Rain must not run into a telescopic camera column where the inner tube slides out of the middle one. A cap is screwed onto the middle tube's mouth; design the seal under it.

- Middle tube: 114 mm square with 6 mm walls, and four M5 screws at its corners, 51 mm from both centre lines.
- Inner tube: 78 mm square with 4 mm corner radii, and a groove 14 mm wide and 2 mm deep down the middle of front and back.
- On its back two steel rails, 12 mm wide, stand 7 mm proud, 22 mm either side of the middle. Each has a groove 1 mm deep down both sides, and a 6 mm screw hole every 25 mm, with the screw's head 1.5 mm below the rail's face.
- Cap: its opening clears the inner tube by 1.5 mm, and it closes to 1.7 mm above the tube's mouth.
- The inner tube slides 350 mm at 75 mm/s.
- Ten a year.

The edge has to follow a square with two grooves and two rails, which no stock seal does. Ten a year don't pay for a mould, so I cut a flat lip by water jet from 2 mm chloroprene sheet, a rubber that lasts outdoors and stands the grease on the rails. Mineral grease would swell EPDM, and a laser would free hydrogen chloride from chloroprene.

The opening is drawn 0.5 mm inside the outline of the inner tube and its rails, grooves included, so the edge presses all round. Cut to the exact outline, it would only touch: what runs down the tube gathers in the 1.5 mm gap inside the cap, and would drain through wherever the sheet is cut a little wide. Plain notches would also leave the rails' side grooves open, 1 mm deep, so a small tooth fills each. The cap supports the rubber from above to within 1.5 mm of the tube, or 3.5 mm in the grooves, so only a narrow edge is free to bend as the tube rises. As it goes down, the rubber can bend from the middle tube's wall inward, over 12 mm, or 14 mm at the grooves.

Outside, the piece is 115 mm square, so it covers the whole mouth. Four 5.5 mm holes let the cap's screws through. The cap squeezes the sheet from 2 to 1.7 mm, which seals the joint as well.

It presses only lightly, so it won't hold back a jet. The price is some drag on the tube, and an edge that wears. The lip can't close the rails' screw holes, which would carry rain past it, 1.5 mm deep over each screw's head. I ask the inner tube's designer to close them with the rail maker's caps for 6 mm holes, no more than 1.5 mm high and flush with the rail's face; the column needs them to keep the rain out.

The model, in FreeCAD:

```python
"""Middle wiper."""

import math

import FreeCAD as App
import Part
from FreeCAD import Vector

CLEAR = {3: 3.4, 4: 4.5, 5: 5.5, 6: 6.6, 8: 9.0, 10: 11.0}
RUBBER_T = 2
OUTER_W, MIDDLE_W, INNER_W, TUBE_WALL, PORT_INSET = 150, 114, 78, 6, 6
FLUTE_W, FLUTE_DEEP = 14, 2
CAP_LIP = 1
GUIDE_W = 12
GUIDE_H = 8
GUIDE_WAIST, GUIDE_GROOVE_H = 10, 5.5  # the rail's width between its side grooves, and their height over its foot
PRESS = 0.5  # of the lip's edge on tube and rails
CARRIAGE_TOP = 13
INNER_GUIDE_X = 22
STAGE_GAP = (OUTER_W - MIDDLE_W) / 2 - TUBE_WALL
GUIDE_SEAT = CARRIAGE_TOP - STAGE_GAP
Z = Vector(0, 0, 1)


def square(side):
    return [(x * side / 2, y * side / 2) for x in (-1, 1) for y in (-1, 1)]


def outline(points):
    """A closed figure. A third number rounds that corner."""
    corners = [Vector(p[0], p[1], 0) for p in points]
    bends = []
    for i, (x, y, *size) in enumerate(points):
        corner = corners[i]
        if size and size[0]:
            r = size[0]
            back = (corners[i - 1] - corner).normalize()
            ahead = (corners[(i + 1) % len(corners)] - corner).normalize()
            half_angle = back.getAngle(ahead) / 2
            reach = r / math.tan(half_angle)
            middle = corner + (back + ahead).normalize() * (r / math.sin(half_angle) - r)
            bends.append((corner + back * reach, middle, corner + ahead * reach))
        else:
            bends.append((corner,))
    edges = []
    for i, bend in enumerate(bends):
        edges.append(Part.LineSegment(bends[i - 1][-1], bend[0]).toShape())
        if len(bend) == 3:
            edges.append(Part.Arc(*bend).toShape())
    return Part.Face(Part.Wire(edges))


def panel(x0, x1, y0, y1, r=0):
    return outline([(x0, y0, r), (x1, y0, r), (x1, y1, r), (x0, y1, r)])


def ports(width):
    return square(width - 2 * PORT_INSET)


def tube_face(width, press=0):
    """The corners of a tube's outside, with a flute front and back, drawn so far inside it."""
    half, flute = width / 2 - press, FLUTE_W / 2 + press
    face = [(half, half, 4 - press), (flute, half, 0.8 - press), (flute, half - FLUTE_DEEP, 0.8 + press), (-flute, half - FLUTE_DEEP, 0.8 + press), (-flute, half, 0.8 - press), (-half, half, 4 - press)]
    return face + [(-x, -y, r) for x, y, r in face]


width = MIDDLE_W
stage = INNER_W
guide_x = INNER_GUIDE_X

# its edge follows the stage's flutes and rails
rim = width / 2 + CAP_LIP / 2
lip = panel(-rim, rim, -rim, rim, 4).extrude(Z * RUBBER_T)
lip = lip.cut(outline(tube_face(stage, PRESS)).extrude(Z * RUBBER_T))
foot, side, waist = stage / 2 - GUIDE_SEAT, GUIDE_W / 2 - PRESS, GUIDE_WAIST / 2 - PRESS * 2 ** 0.5
tooth = side - waist  # it fills a rail's side groove, whose flanks lie at 45 degrees
half = [(side, 0), (side, GUIDE_GROOVE_H - tooth), (waist, GUIDE_GROOVE_H), (side, GUIDE_GROOVE_H + tooth), (side, GUIDE_H - PRESS)]
notch = half + [(-u, h) for u, h in half[::-1]]
for x in (-guide_x, guide_x):
    lip = lip.cut(outline([(x + u, foot + h) for u, h in notch]).extrude(Z * RUBBER_T))
for x, y in ports(width):
    lip = lip.cut(Part.makeCylinder(CLEAR[5] / 2, RUBBER_T, Vector(x, y, 0)))

result = lip.removeSplitter()
Part.show(result)
```
